- Cools the mains-side semiconductors of a power supply: 40 W, at most 40 K above the air, which a fan draws lengthwise.
- Datum: first transistor's screw (lengths, towards the fan), board top (heights), the part's upright mid-plane (sides); mm.
- Four TO-247 devices on one face: M3 screws at 0, 20, 40 and 64, 20 up. A bridge rectifier on the other: 52, 17.8 up.
- Three bought solder pins, 2.5 across with 6 long shanks, hold it 5 above the board, at -5.5, 20 and 73.
- Parts up to 45 tall stand on both sides.
- Room: from -10 to 89 long; cover at 77.4; 25 to the device side, 38 to the bridge side, where the cover's ears come down past it.
- It is live. 20,000 a year.

The space beside the devices is taken up to 45 mm, so the cooling area has to go above it. The part is an upright with six fins at the top, the lowest 48 mm above the board.

The fins are 61 mm wide, 90 mm long and 1.5 mm thick. They give 0.062 m²; at about 20 W/m²K that is 0.81 K/W. They reach 25 mm to the device side and 36 mm to the other, where there is more room.

The upright's own faces shed some 6 W, and the other 34 W put the fins 28 K above the air. But that heat first climbs 33 mm, from the devices' middles to the lowest fin. So from 30 mm above the board, just over the devices' thermal pads, to the lowest fin the upright is 14 mm thick, with the added 8 mm on the device side. The climb is then 14 mm through a section of 6 x 90 mm and 19 mm through 14 x 90 mm: at 200 W/mK that is 0.21 K/W, or 7 K. Its way up among the fins costs some 3 K more, so the devices' seats reach 38 K, 2 K inside the limit.

With an upright 6 mm thick up to the fins, and fins of only 58 x 84 mm, the same sum gives 31, 11 and 4 K, or 46 K: a miss by 6 K.

The part runs from -10 to 80 long. Two neighbours have to suit, and their designers are asked for it. The film on top, which keeps the live fins from the cover, must measure 92 x 63 mm, 1 mm more than the fins all round. The live wire from inlet to switch bends 1 mm from the fins' end and must bend 3 mm nearer the fan.

Behind the devices the upright is 6 mm thick, enough for M3 threads and for the pins' 2.5 mm holes, 7 mm deep. Between the fins it thins to 4 mm.

All of this is one constant section, so it is extruded in 6063-T6, sawn, drilled and tapped. The 3.3 mm gaps, up to 34 mm deep, call for a heat-sink extruder.

The part in FreeCAD (millimetres):

```python
"""Primary sink.

x runs towards the fan, with the first transistor's screw at x = -45; z = 0 is the part's underside, 5 above the board; the bridge is on the +y side.
"""

import FreeCAD as App
import Part
from FreeCAD import Vector

M3 = 3
SINK_X = -55
SINK_L = 90
SINK_H = 68.5
SPINE = 6
SINK_LIFT = 5
THICK, THICK_Z = 14, 30  # the upright from this height above the board to the lowest fin, to carry the heat up; not for the twin, which has its sensor's screw there; the twin also stays 84 long, from x = -53, as a board screw goes in just past its end, and keeps fins of 24 and 34
WEB, FIN_T, FIN_PITCH, FIN_IN, FIN_OUT, FINS = 4, 1.5, 4.8, 25, 36, 6  # about 0.8 K/W from the fins to the air
DEVICE_X = (-45, -25, -5, 19)
DEVICE_Z = 20
BRIDGE_AT, SENSOR_AT = (7, 17.8), (20, 34)  # x and height above the board: the bridge's screw, between the transistors' thermal pads, and a sensor's screw that only this sink's twin has
FEET = {1: (-50.5, -25, 28), -1: (-50.5, -13.5, 28)}  # x of the solder pins: 1 is this sink, -1 its twin
FOOT_D = 2.5
FOOT_L = 6
SINK_SCREWS = {s: [(x, DEVICE_Z) for x in DEVICE_X] + [at] for s, at in ((1, BRIDGE_AT), (-1, SENSOR_AT))}


def bar(y, z, width, height):
    """A bar over the sink's length, centred on y and standing on z."""
    return Part.makeBox(SINK_L, width, height, Vector(SINK_X, y - width / 2, z))


def sink_profile(side):
    """The fins reach further on the bridge's side, +y for side = 1; the upright thickens toward the devices."""
    root = SINK_H - FIN_T - (FINS - 1) * FIN_PITCH
    thick_z = THICK_Z - SINK_LIFT
    spine = bar(0, 0, SPINE, root + FIN_T)
    thick = bar(-side * (THICK - SPINE) / 2, thick_z, THICK, root + FIN_T - thick_z)
    web = bar(0, 0, WEB, SINK_H)
    fins = [
        bar(side * (FIN_OUT - FIN_IN) / 2, root + k * FIN_PITCH, FIN_IN + FIN_OUT, FIN_T)
        for k in range(FINS)
    ]
    body = spine.multiFuse([thick, web] + fins).removeSplitter()
    long_edges = [e for e in body.Edges if e.BoundBox.XLength > SINK_L / 2]
    return body.makeFillet(0.7, long_edges)


side = 1

screws = [
    Part.makeCylinder(M3 / 2, 2 * SPINE, Vector(x, -SPINE, z - SINK_LIFT), Vector(0, 1, 0))
    for x, z in SINK_SCREWS[side]
]
feet = [Part.makeCylinder(FOOT_D / 2, FOOT_L + 1, Vector(x, 0, 0)) for x in FEET[side]]

result = sink_profile(side).cut(screws + feet)
Part.show(result)
```
